Where a dinosaur's tail enters its trunk there is an open gap. Close it against rain, leaves and view while the tail swings.

Datum: the tail's upright axis, at the trunk's rear edge.
- Trunk opening: 242 mm to each side, 322 mm up and down.
- Tail at that edge: 235 and 315 mm, leaving about 7 mm all round. At 84 mm further inside the gap is about 24 mm at the sides.
- The tail swings ±15.7°, so its sides slide 235 × sin 15.7° = 64 mm either way.
- Both neighbours are soft foam and accept glue.
- The tail is bolted on at the site, and this part is finished after that.
- Water must still get out at the bottom. The trunk's floor falls forward from the edge, about 28 mm in the first 84, to a 10 mm drain hole in the belly.
- Outdoors, frost and sun; 30 a year.

A flat seal would have to rub through 64 mm of travel on rough foam. A rolling fold does not rub, so the part is a U-shaped fold tucked into the gap, with one leg on the trunk and one on the tail.

Each leg has a 24 mm hem for glue, from 1 to 25 mm inside the edge. The fold lies 84 mm deep, which leaves 59 mm free in each leg. As one side slides, the fold moves half as far, so it allows 2 × 59 = 118 mm against the 64 needed.

It is pressed in CR rubber, 1.2 mm thick, which bends easily in the narrow gap and stands weather.

The ring is open at the bottom by 10 mm. That is the drain: water in the fold runs through it onto the trunk's floor, and forward to the hole in the belly. The opening also lets the gaiter be wrapped round the tail instead of threaded over 3.6 m of it. The inner hem is glued last, on site.

CAD program (FreeCAD, mm):

```python
"""Tail gaiter. Its inner hem is glued on site, once the tail is bolted on.

It is drawn where it sits in the whole animal: the brief's datum is at (0, 700, 2040), z is up and the tail runs toward +y.
"""

import FreeCAD as App
import Part
from FreeCAD import Vector
import math

NECK = Vector(0, -1600, 2030)
TAIL = Vector(0, 700, 2040)
LIP = 8


class Row(tuple):
    y0, z0, y1, z1, x, half, mid, n0, n1, seam = (property(lambda row, i=i: row[i]) for i in range(10))


class Hide:
    def __init__(self, rows, wall, step, count, lips=()):
        self.rows = rows
        self.wall = wall
        self.step = step  # length of the shortest scale
        self.count = count  # scales round one side
        self.lips = lips  # the y of each end that slides over its neighbour


def upright(y, top, bottom, half, widest, n0=2, n1=2, seam=None, x=0):
    share = lambda z: (top - z) / (top - bottom)
    return Row((y, top, y, bottom, x, half, share(widest), n0, n1, 1 if seam is None else share(seam)))


TRUNK_HIDE = Hide([upright(*r) for r in (
    (700, 2370, 1710, 250, 2050, 2.5, 2.3, 1775),
    (450, 2440, 1590, 285, 2050, 2.5, 2.1, 1735),
    (150, 2495, 1430, 315, 2040, 2.4, 2.0, 1735),
    (-50, 2522, 1305, 335, 2020, 2.3, 2.0, 1735),
    (-250, 2545, 1258, 365, 2000, 2.2, 1.9, 1675),
    (-430, 2562, 1295, 400, 1970, 2.1, 1.8, 1545),
    (-560, 2570, 1375, 440, 1950, 2.0, 2.0, 1520),
    (-780, 2580, 1385, 485, 1930, 1.9, 2.2, 1520),
    (-1020, 2586, 1400, 470, 1940, 1.9, 2.2, 1530),
    (-1240, 2594, 1430, 420, 1970, 1.9, 2.3, 1550),
    (-1400, 2584, 1475, 398, 2000, 1.9, 2.4, 1590),
    (-1520, 2568, 1505, 385, 2020, 2.0, 2.4, 1660),
    (-1600, 2545, 1525, 376, 2030, 2.0, 2.3, 1730),
)], 25, 16, 22, lips=(TAIL.y, NECK.y))
TAIL_HIDE = Hide([upright(y, top, bottom, half, (top + bottom) / 2 + half / 24, n, n - 0.2, x=x) for y, top, bottom, half, n, x in (
    (-80, 298, -298, 219, 2.45, 0),
    (0, 315, -315, 235, 2.5, 0),
    (90, 302, -298, 224, 2.45, 3),
    (450, 250, -250, 192, 2.3, 52),
    (1000, 180, -215, 156, 2.2, 175),
    (1700, 95, -200, 116, 2.2, 370),
    (2500, 10, -190, 78, 2.2, 640),
    (3200, -25, -135, 46, 2.2, 920),
    (3560, -20, -66, 20, 2.2, 1085),
    (3600, -32, -44, 0, 2.2, 1104),
)], 22, 26, 18)
DRAIN_D = 10
SKIN_T = 1.2
HEM = 25
GAITER_DEPTH = 84


def pairwise(items):
    return list(zip(items, items[1:]))


def accumulate(steps):
    """The distance from the start to the end of each step, with 0 first."""
    run = [0]
    for step in steps:
        run.append(run[-1] + step)
    return run


def bisect(values, value):
    """How many of the rising values are not above a value."""
    return sum(v <= value for v in values)


def unit(v):
    return v / v.Length


def blend(rows, step):
    """Rows at even steps, on curves that pass through the given ones and never overshoot them."""
    steps = [math.hypot(max(math.dist(a[:2], b[:2]), math.dist(a[2:4], b[2:4])), b.half - a.half) for a, b in pairwise(rows)]
    rates = [[(v - u) / h for u, v in zip(a, b)] for (a, b), h in zip(pairwise(rows), steps)]
    slopes = [rates[0], *([2 * p * q / (p + q) if p * q > 0 else 0 for p, q in zip(a, b)] for a, b in pairwise(rates)), rates[-1]]
    run, count, out = accumulate(steps), round(sum(steps) / step), []
    for i in range(count):
        k = bisect(run, i * run[-1] / count) - 1
        t, h = (i * run[-1] / count - run[k]) / steps[k], steps[k]
        out.append(Row(a + t * t * (3 - 2 * t) * (b - a) + t * (1 - t) * h * ((1 - t) * p - t * q)
                       for a, b, p, q in zip(rows[k], rows[k + 1], slopes[k], slopes[k + 1])))
    return out + [rows[-1]]


def half_section(row, count, belly=False):
    """Evenly spaced points on one side of a section, from its first edge to the seam, or on the belly from the seam onward."""
    first, span = complex(row.y0, row.z0), complex(row.y1 - row.y0, row.z1 - row.z0)
    depth, fine = abs(span), []
    for k in range(181):
        across, down = math.sin(math.radians(k)) * (k < 180), -math.cos(math.radians(k))
        n, reach = (row.n0, row.mid) if k < 90 else (row.n1, 1 - row.mid)
        size = (across ** n + abs(down) ** n) ** (1 / n)
        fine.append(complex(row.half * across / size, depth * (row.mid + reach * down / size)))
    k = bisect([p.imag for p in fine], depth * row.seam)
    seam = fine[k - 1] + (fine[k] - fine[k - 1]) * (depth * row.seam - fine[k - 1].imag) / (fine[k] - fine[k - 1]).imag
    fine = [seam, *fine[k:]] if belly else [*fine[:k], seam]
    run, points = accumulate([abs(b - a) for a, b in pairwise(fine)]), []
    for i in range(count + 1):
        k = bisect(run, min(run[-1] * i / count, run[-1] - 1e-6)) - 1
        way = (fine[k + 1] - fine[k]) / (run[k + 1] - run[k])
        p = fine[-1] if i == count else fine[k] + way * (run[-1] * i / count - run[k])
        place = first + span * p.imag / depth
        points.append((row.x + p.real, place.real, place.imag))
    return points


def lining_rows(hide):
    """The sections of the room inside a hide. The wall thins to a lip where it slides over its neighbour."""
    rows, out = blend(hide.rows, hide.step), []
    for k, r in enumerate(rows):
        a, b = rows[max(k - 1, 0)], rows[min(k + 1, len(rows) - 1)]
        wall = min([hide.wall, *(LIP + abs(r.y0 - y) / 8 for y in hide.lips)])
        first, last = complex(r.y0, r.z0), complex(r.y1, r.z1)
        depth = abs(last - first)
        way = (last - first) / depth
        moves = [complex(b.y0 - a.y0, b.z0 - a.z0) / way, complex(b.y1 - a.y1, b.z1 - a.z1) / way]
        moves.append(complex(abs(b.half - a.half) + abs(b.x - a.x), sum(moves).imag / 2))
        top, bottom, flank = (wall * min(abs(m) / abs(m.imag), 3) for m in moves)
        if r.half - flank > 8 and depth - top - bottom > 16:
            first, last = first + way * top, last - way * bottom
            mid = (r.mid * depth - top) / (depth - top - bottom)
            out.append(Row((first.real, first.imag, last.real, last.imag, r.x, r.half - flank, min(max(mid, 0.1), 0.9), r.n0, r.n1, r.seam)))
    return [r for k, r in enumerate(out[:-1]) if k % (2 if min(k, len(out) - k) < 9 else 4) == 0] + out[-1:]


def inside(hide, belly=False):
    """The inner sections of a hide on one side: down to the seam, or the belly from the seam to its middle."""
    return [half_section(r, 4 if belly else hide.count // 2, belly) for r in lining_rows(hide)]


def sewn(faces):
    return Part.Solid(Part.Shell([Part.Face(Part.makePolygon([*corners, corners[0]])) for corners in faces]))


def between(rings, axis, value):
    """The section that lies at a value of one coordinate."""
    a, b = next((a, b) for a, b in pairwise(rings) if (a[0][axis] - value) * (b[0][axis] - value) <= 0)
    share = (value - a[0][axis]) / (b[0][axis] - a[0][axis])
    return [tuple(u + (v - u) * share for u, v in zip(p, q)) for p, q in zip(a, b)]


def row_at(hide, y):
    """The row of a hide at a value of y."""
    return Row(between([[r] for r in blend(hide.rows, hide.step)], 0, y)[0])


def reach_of(row, x, y, z):
    """How far out a point lies in a section: 0 at its middle, 1 on the hide."""
    share = ((y - row.y0) * (row.y1 - row.y0) + (z - row.z0) * (row.z1 - row.z0)) / math.dist(row[:2], row[2:4]) ** 2 - row.mid
    n, reach = (row.n0, row.mid) if share < 0 else (row.n1, 1 - row.mid)
    return (abs((x - row.x) / row.half) ** n + abs(share / reach) ** n) ** (1 / n)


def onto(row, point):
    """The place on the hide that lies on the line from a section's middle through a point."""
    middle = Vector(row.x, row.y0 + (row.y1 - row.y0) * row.mid, row.z0 + (row.z1 - row.z0) * row.mid)
    return middle + (point - middle) / reach_of(row, point.x, point.y, point.z)


def skin(grid):
    """A thin sheet through lines of points."""
    def lift(i, k):
        ways = [unit(b - a) for a, b in pairwise(grid[i][max(k - 1, 0):k + 2])]
        across, along = sum(ways, Vector()) / len(ways), grid[min(i + 1, len(grid) - 1)][k] - grid[max(i - 1, 0)][k]
        return unit(across.cross(along)) * (SKIN_T / 2 / across.Length)

    rings = [[p + lift(i, k) * s for s in SIDES for k, p in list(enumerate(line))[::s]] for i, line in enumerate(grid)]
    quads = [(a[k - 1], a[k], b[k], b[k - 1]) if k < len(a) / 2 else (a[k], b[k], b[k - 1], a[k - 1]) for a, b in pairwise(rings) for k in range(len(a))]
    quads += [(end[k], end[k + 1], end[-k - 2], end[-k - 1]) for end in (rings[0][::-1], rings[-1]) for k in range(len(end) // 2 - 1)]
    return sewn([t for a, b, c, d in quads for t in ((a, b, c), (a, c, d))])


SIDES = (1, -1)
outer = TRUNK_HIDE
inner = TAIL_HIDE
origin = TAIL


def gaps(depth):
    y = origin.y - depth
    wall = [Vector(*p) for p in between(inside(outer), 1, y) + between(inside(outer, belly=True), 1, y)[1:]]
    wall = [a + (b - a) * share for a, b in pairwise(wall) for share in (0, 0.5)] + [wall[-1] + unit(wall[-2] - wall[-1]) * (DRAIN_D / 2)]
    wall = [Vector(-p.x, p.y, p.z) for p in wall[:0:-1]] + wall
    row = row_at(inner, min(max(y - origin.y, min(r.y0 for r in inner.rows)), max(r.y0 for r in inner.rows)))
    under = [origin + onto(row, Vector(p.x, row.y0, p.z - origin.z)) for p in wall]
    return [(Vector(p.x + q.x, 2 * y, p.z + q.z) / 2, Vector(p.x - q.x, 0, p.z - q.z) / 2) for p, q in zip(wall, under)]


grid = []
for (mouth, _), (hem, half), (fold, _) in zip(gaps(1), gaps(HEM), gaps(GAITER_DEPTH)):
    leg = lambda s: [mouth + half * s, hem + half * s, fold + unit(half) * (2.5 * s)]
    grid.append([*leg(1), fold + unit(fold - hem) * 2.5, *leg(-1)[::-1]])

result = skin(grid)
Part.show(result)
```
